Job: grip a car door's striker, an 8 mm bar, and hold it by a pawl. Datum: the pivot's axis. Angles run from the line to the latched striker, opening turn positive.

- Pivot 8 mm; room 5.3 mm thick at the hub, 7.5 mm round the jacketed fork and hook. Striker 15 mm out.
- A 0.8 mm plastic jacket will cover fork and hook, with 0.1 mm play each side of the bar.
- The pawl bears at -40°, its nose reaching in to 22 mm radius with a 0.6 mm corner. Overlap at least 3 mm. A second catch 25° short of shut.
- Turn: 58° open, 10° past shut.
- A spring hook pushes at -109°, 13.5 mm out. A switch plunger at 180° is held at 12 mm when shut and released at the second catch.
- Loads: 9 kN opening; 11 kN square to the claw, 9 mm from the bar toward the mouth, where the plate's slot spans 9.6 to 20.4 mm from the pivot.
- 200,000 a year; wet.

The opening load gives 9,000 × 15 / 23.6 = 5.7 kN at the tooth. With a 25.5 mm rim the pawl overlaps by 3.5 mm, about 2.1 mm of it flat after the corner radii, so a 5 mm claw bears 540 MPa there. That calls for hardened 42CrMo4.

One flat outline does every job, so the claw is blanked, its bore reamed to 8.2 mm, and the two locking faces ground after hardening. Zinc flake avoids the hydrogen that electroplating would bring into hard steel.

The fork is 9.8 mm wide: bar, jacket and play. The hook is 8.6 mm deep and reaches 26.5 mm from the pivot, so it passes the slot's far edge by 6 mm and the plate can back it under the 11 kN pull. The notches go down to 21.7 mm, 0.3 mm clear of the pawl's nose. A radial heel at -109° takes the spring. Behind the pivot a flank at 12 mm presses the switch and falls away as the claw opens.

The model, in CadQuery:

```python
"""Claw."""

from math import cos, radians, sin
import cadquery as cq

CLAW_AT = (25, 37)
SLOT_X, STRIKER_D = 40, 8  # for a loop striker of 8 mm bar
CLAW_T = 5
BORE = 8.2
SKIN = 0.8
RIM_R, NOTCH_R, TOOTH, SAFETY, HEEL, HOOK_L, HOOK_H, CAM_R = 25.5, 21.7, -40, 25, -109, 26.5, 13.5, 12


def turned(x, y, angle, about=(0, 0)):
    c, s = cos(radians(angle)), sin(radians(angle))
    return about[0] + x * c - y * s, about[1] + x * s + y * c


def polar(r, angle, about=(0, 0)):
    return turned(r, 0, angle, about)


def profile(corners):
    """An outline through (x, y) or (x, y, corner radius)."""
    points = [cq.Vector(*c[:2]) for c in corners]
    sketch = cq.Sketch().face(cq.Wire.makePolygon(points, close=True))
    for x, y, radius in [c for c in corners if len(c) > 2]:
        sketch = sketch.reset().vertices(cq.selectors.NearestToPointSelector((x, y, 0))).fillet(radius)
    return sketch.reset()


def claw_outline(stock=0):
    """stock: degrees left on the two locking faces."""
    jaw, seat, main, second = STRIKER_D / 2 + 0.1 + SKIN, SLOT_X - CLAW_AT[0], TOOTH + stock, TOOTH - SAFETY + stock
    return profile([(seat - jaw, -jaw, jaw - 0.1), (seat - jaw, jaw, jaw - 0.1), (HOOK_L, jaw, 1.2), (HOOK_L, HOOK_H, 6),  # fork, and a hook that spans the slot
                    (8, HOOK_H, 20), (-2, CAM_R, 4), (-CAM_R, 1.2, 2), (-CAM_R, -8, 7), (*polar(12.4, HEEL), 0.8),  # cam for the ajar switch
                    (*polar(RIM_R, HEEL), 1.2), (*polar(RIM_R / cos(radians(20)), (HEEL + TOOTH - SAFETY) / 2), 22), (*polar(RIM_R, second), 0.8),
                    (*polar(NOTCH_R, second), 0.6), (*polar(NOTCH_R, TOOTH - SAFETY + 10), 2),  # safety notch
                    (*polar(RIM_R, TOOTH - 7), 2), (*polar(RIM_R, main), 0.8), (*polar(NOTCH_R, main), 0.6), (*polar(NOTCH_R - 0.4, TOOTH + 18), 2),  # main notch
                    (25, -jaw - 2.6, 1), (25, -jaw, 1)])  # the arm that the striker meets


claw = (
    cq.Workplane("XY")
    .placeSketch(claw_outline().circle(BORE / 2, mode="s"))
    .extrude(CLAW_T)
)

result = claw
```
